At the lower end of a column's moving tube a shoe must guide it inside the fixed tube, over 400 mm at 15 mm/s, dry and indoors. Measured from the common axis, the fixed tube's hollow is 120 × 146 mm with 3 mm corner radii. Four bosses, 13 mm wide at x = ±40, reach in from the front and rear walls to y = ±62. Both tubes are extruded, so their size varies by lot. The moving tube ends in a face of 115 × 118 mm with M6 ports at (±48, ±49.5). An actuator and a coiled cable, 93 mm across together, pass through the middle. The overhanging arm presses the shoe fore or aft with about 720 N. We build 100 columns a year.

Acetal slides dry on aluminium and mills cleanly, and milling lets each batch be cut to the tube lot in hand. The outline follows the hollow with 0.2 mm play a side, 119.6 × 145.6 mm, and passes the bosses in slots 15 mm wide.

It is 20 mm thick. The front and rear faces have about 61 mm of flat between the slots, so 720 N gives 720 / (61 × 20) = 0.6 MPa, which is low for acetal. A 100 mm hole passes the actuator and cable coil.

Four M6 screws hold it from below, their heads sunk 8 mm. Acetal creeps under a screw head and the joint would loosen, so the remaining 12 mm is bored to 9 mm for steel distance sleeves. The screws clamp the sleeves, and the plastic is only located.

The part in build123d (millimetres):

```python
"""Guide shoe, drawn about the tubes' common axis; its top face, which meets the moving tube, lies at z = 340."""

import math
from typing import NamedTuple
from build123d import *

CUT = Mode.SUBTRACT
UP, DOWN = (Align.CENTER, Align.CENTER, Align.MIN), (Align.CENTER, Align.CENTER, Align.MAX)
COLUMN_Y = 560  # the column's place in the whole machine; the shoe is not moved there
BASE = Pos(0, COLUMN_Y, 0)


def on_z(z):
    """Sketch (x, y); extrudes toward +z."""
    return Plane.XY.offset(z)


def corners_of(u, v, centre=(0, 0)):
    return [(centre[0] + a * u, centre[1] + b * v) for a in (1, -1) for b in (1, -1)]


def bend_ends(before, corner, after, radius):
    """Start, middle and end of the arc that rounds a corner."""
    a, b = (before - corner).normalized(), (after - corner).normalized()
    half = math.radians(a.get_angle(b)) / 2
    return corner + a * (radius / math.tan(half)), corner + (a + b).normalized() * (radius / math.sin(half) - radius), corner + b * (radius / math.tan(half))


def rounded_wire(points):
    """A closed outline through (u, v) or (u, v, corner radius)."""
    at = [Vector(*p[:2]) for p in points]
    turns = [bend_ends(at[k - 1], at[k], at[(k + 1) % len(at)], p[2]) if len(p) > 2 and p[2] else (at[k],) for k, p in enumerate(points)]
    edges = []
    for turn, following in zip(turns, turns[1:] + turns[:1]):
        if len(turn) == 3:
            edges.append(Edge.make_three_point_arc(*turn))
        if (following[0] - turn[-1]).length > 1e-6:
            edges.append(Edge.make_line(turn[-1], following[0]))
    return Wire(edges)


def outline(points, mode=Mode.ADD):
    area = sum(p[0] * q[1] - q[0] * p[1] for p, q in zip(points, points[1:] + points[:1]))
    add(Face(rounded_wire(points if area > 0 else points[::-1])), mode=mode)


def span(u, v, radius=0.0, mode=Mode.ADD):
    """A rectangle between two pairs of limits."""
    outline([(u[0], v[0], radius), (u[1], v[0], radius), (u[1], v[1], radius), (u[0], v[1], radius)], mode)


def about(width, middle=0.0):
    return (middle - width / 2, middle + width / 2)


def slot(a, b, width, mode=Mode.ADD):
    with Locations(((a[0] + b[0]) / 2, (a[1] + b[1]) / 2)):
        SlotCenterToCenter(math.dist(a, b), width, rotation=math.degrees(math.atan2(b[1] - a[1], b[0] - a[0])), mode=mode)


def round_corners(radius, where):
    """Fillets the sketch's corners at which where(u, v) holds."""
    fillet([v for v in vertices() if where(v.X, v.Y)], radius)


def facing(way, level, points=((0, 0),)):
    """Places on the plane at that level, with their z along way ("+x", "-y", ...); points give the other two coordinates."""
    k = "xyz".index(way[1])
    normal = [(1 if way[0] == "+" else -1) * (i == k) for i in range(3)]
    return tuple(Plane((*p[:k], level, *p[k:]), x_dir=(0, 1, 0) if k == 0 else (1, 0, 0), z_dir=normal).location for p in points)


def rounds(axis, d, limits, points=((0, 0),), mode=Mode.ADD):
    """Cylinders along an axis between two limits."""
    with Locations(*facing("+" + axis, min(limits), points)):
        Cylinder(d / 2, abs(limits[1] - limits[0]), align=UP, mode=mode)


CLEARANCE = {3: 3.4, 4: 4.5, 5: 5.5, 6: 6.6, 8: 9, 12: 13.5}
COUNTERBORE = {3: 6.5, 4: 8, 5: 9.5, 6: 11, 8: 14}
SUNK_HEAD = 2.24  # times the thread
CAP = "ISO4762"
SUNK = "ISO10642"


class Screws(NamedTuple):
    """Like fasteners: each seat is the middle of the bearing face, with the shank along its -z; the thread starts at grip."""

    kind: str
    d: float
    length: float
    grip: float
    frame: Location
    seats: tuple
    sink: float = 0  # depth of the counterbore

    def seen_from(self, frame=None):
        return [s if frame is None else frame.inverse() * self.frame * s for s in self.seats]


def cleared(screws, frame=None, head=True):
    """Clearance holes, with the counterbore or countersink if the head lies in this piece."""
    for place in screws.seen_from(frame):
        with Locations(place):
            Cylinder(CLEARANCE[screws.d] / 2, screws.grip, align=DOWN, mode=CUT)
            if head and screws.sink:
                Cylinder(COUNTERBORE[screws.d] / 2, screws.sink, align=UP, mode=CUT)
            if head and screws.kind == SUNK:
                Cone(screws.d / 2, SUNK_HEAD * screws.d / 2, (SUNK_HEAD - 1) * screws.d / 2, align=DOWN, mode=CUT)


OUTER = (128, 154)
INNER_BOTTOM = 340
TUBE_WALL = 4
OUTER_PORTS, INNER_PORTS, PORT_BOSS = corners_of(40, 68.5), corners_of(48, 49.5), 13  # screw ports
GUIDE_PLAY = 0.2  # each side; the shoe is cut to suit each lot of tube
SHOE_THICK = 20
SHOE_SLEEVE = 9
SHOE_SCREWS = Screws(CAP, 6, 30, 12, BASE, facing("-z", INNER_BOTTOM - 12, INNER_PORTS), 8)


def column_room(play=0.0):
    """The outer tube's hollow between its screw ports, less a play."""
    with BuildSketch() as room:
        span(about(OUTER[0] - 2 * (TUBE_WALL + play)), about(OUTER[1] - 2 * (TUBE_WALL + play)), 3)
        for x, y in OUTER_PORTS:
            slot((x, y), (x, 1.2 * y), PORT_BOSS + 10 * play, CUT)
        round_corners(2, lambda x, y: abs(abs(x) - OUTER_PORTS[0][0]) < PORT_BOSS and abs(y) > OUTER_PORTS[0][1] + 1)
    return room.sketch


with BuildPart() as shoe:
    with BuildSketch(on_z(INNER_BOTTOM)):
        add(column_room(GUIDE_PLAY))
        Circle(50, mode=CUT)
    extrude(amount=-SHOE_THICK)
    cleared(SHOE_SCREWS)
    rounds("z", SHOE_SLEEVE, (INNER_BOTTOM - SHOE_SCREWS.grip, INNER_BOTTOM), INNER_PORTS, CUT)

result = shoe.part
```
